- The pressure tube of the cylinder that closes a demolition grapple.
- Datum: the axis of the pin at its closed end, measured along the cylinder.
- Piston: 95 mm seal and guide bands, working between 104 and 462 mm.
- Base: joined for good at 75 mm, with a bevel that starts at 97 mm diameter and a spigot that fits the 95 mm bore.
- Gland: screws in from the open end at 538 mm with 30 mm of M100 x 2. Its O-ring seals on 95 mm at 490 mm, and it needs an M6 lock screw between O-ring and thread.
- Oil: up to 100 L/min at 350 bar, in and out at 100 and 472 mm. Port pads are welded on outside.
- Room: a fixed rib passes 73 mm from the axis, and the plugs under the oil swivel, also fixed, pass 64 mm from it.
- 300 a year.

Pressure sets the wall. With 115 mm outside and 95 mm inside, the hoop stress is 35 × (57.5² + 47.5²) / (57.5² - 47.5²) = 185 MPa, a little over half the yield of S355. It also clears the rib by 15 mm and the swivel's plugs by 6.5 mm. Cylinder tube comes near size, so turning is left to the ends.

The thread sits outside the O-ring and never sees pressure. In front of it the bore widens in a short cone, which guides the O-ring in past the thread. A relief groove, 101 mm across, ends the thread; behind it the wall still has 2,375 mm², so the oil's 149 kN on the gland gives 63 MPa. A piston driven against the gland loads it with 248 kN, which gives 104 MPa, still under a third of the yield.

Both ports are 16 mm, which keeps the oil at 8.3 m/s at 100 L/min. The piston goes in from the open end, so its seal must cross the port at 472 mm, whose inner edge could cut it if left sharp. That edge therefore has a 1 mm radius, to be left free of burrs after honing. The rounding spans 463 to 481 mm, beyond the piston's travel and short of the gland's O-ring. The M6 hole lies at 503 mm, a quarter turn from the ports. The base end is bevelled from 97 to 115 mm for a full-depth weld. The bore is honed last, because welding on the pads pulls it out of round.

CAD program (build123d, mm):

```python
"""Barrel."""

import math
from typing import NamedTuple
from build123d import *

def tan(angle):
    return math.tan(math.radians(angle))


LEAD_IN = 1
BORE = 95
BARREL_D = 115
BARREL_FROM, BARREL_TO, GLAND_THREAD, GLAND_THREAD_L, GLAND_LOCK_AT = 75, 538, 100, 30, 503
SEAM_ROOT_D, SEAM_W = 97, 6
GLAND_LOCK = (6, 10)
BASE_PORT = 100
ROD_PORT = 472
PORT_D = 16
PORT_EDGE_R = 1  # inner edge of the rod's port, which the piston's seal crosses on its way in


def section(outside, inside=None):
    """Half section of a turned piece from (diameter, z) lists, both rising."""
    inside = inside or [(0, outside[0][1]), (0, outside[-1][1])]
    return Face(Wire.make_polygon([(d / 2, 0, z) for d, z in outside + inside[::-1]]))


def chamfered(d, z0, z1, c0=LEAD_IN, c1=LEAD_IN):
    """A diameter from z0 to z1 with its chamfers; negative ones widen a bore."""
    return [(d - 2 * c0, z0), (d, z0 + abs(c0))][not c0:] + [(d, z1 - abs(c1)), (d - 2 * c1, z1)][: 1 + bool(c1)]


def groove(d0, d1, at, width):
    return section([(d1, at - width / 2), (d1, at + width / 2)], [(d0, at - width / 2), (d0, at + width / 2)])


class Drilling(NamedTuple):
    at: tuple
    along: tuple
    d: float
    depth: float
    tap: float = 0
    tap_depth: float = 0
    pitch: float = 0
    sink: float = 0
    ream: bool = False


COARSE = {6: 1, 8: 1.25, 10: 1.5, 12: 1.75, 16: 2, 20: 2.5}
POINT = tan(31) / 2


def drill(holes):
    for h in holes:
        shape = [(0, h.depth + h.d * POINT), (h.d, h.depth)]
        if h.tap:
            shape += [(h.d, h.tap_depth), (h.tap, h.tap_depth), (h.tap, 0)]
        else:
            shape += [(h.d, (h.sink - h.d) / 2), (h.sink, 0)] if h.sink else [(h.d, 0)]
        cut = Face(Wire.make_polygon([(d / 2, 0, z) for d, z in shape + [(0, 0)]]))
        revolve(Plane(h.at, z_dir=h.along) * cut, Axis(h.at, h.along), mode=Mode.SUBTRACT)


THREAD_FROM = BARREL_TO - GLAND_THREAD_L
BARREL_RELIEF = (GLAND_THREAD + 1, THREAD_FROM - 2.5, 5)
BARREL_PROFILE = ([(SEAM_ROOT_D, BARREL_FROM)] + chamfered(BARREL_D, BARREL_FROM + SEAM_W, BARREL_TO, 0),
                  [(BORE, BARREL_FROM), (BORE, THREAD_FROM - 11), (GLAND_THREAD - 2, THREAD_FROM - 5), (GLAND_THREAD - 2, THREAD_FROM - 2), (GLAND_THREAD, THREAD_FROM - 2), (GLAND_THREAD, BARREL_TO)])
BARREL_HOLES = [Drilling((BARREL_D / 2, 0, z), (-1, 0, 0), PORT_D, (BARREL_D - BORE) / 2 + 3) for z in (BASE_PORT, ROD_PORT)]
BARREL_HOLES += [Drilling((0, BARREL_D / 2, GLAND_LOCK_AT), (0, -1, 0), 5, 13, GLAND_LOCK[0], 11, COARSE[GLAND_LOCK[0]])]  # outside the O-ring

def on_rod_port(edge):
    """Whether the edge is where the rod's port breaks into the bore."""
    x, y, z = edge @ 0.5
    return abs(math.hypot(x, y) - BORE / 2) < 0.01 and abs(z - ROD_PORT) < PORT_D


with BuildPart() as barrel:
    revolve(Rot(0, 0, 180) * section(*BARREL_PROFILE), Axis.Z)  # the model's seam lies opposite the ports, clear of the rounding
    revolve(groove(BORE, *BARREL_RELIEF), Axis.Z, mode=Mode.SUBTRACT)
    drill(BARREL_HOLES)
    fillet(barrel.edges().filter_by(on_rod_port), PORT_EDGE_R)

result = barrel.part
```
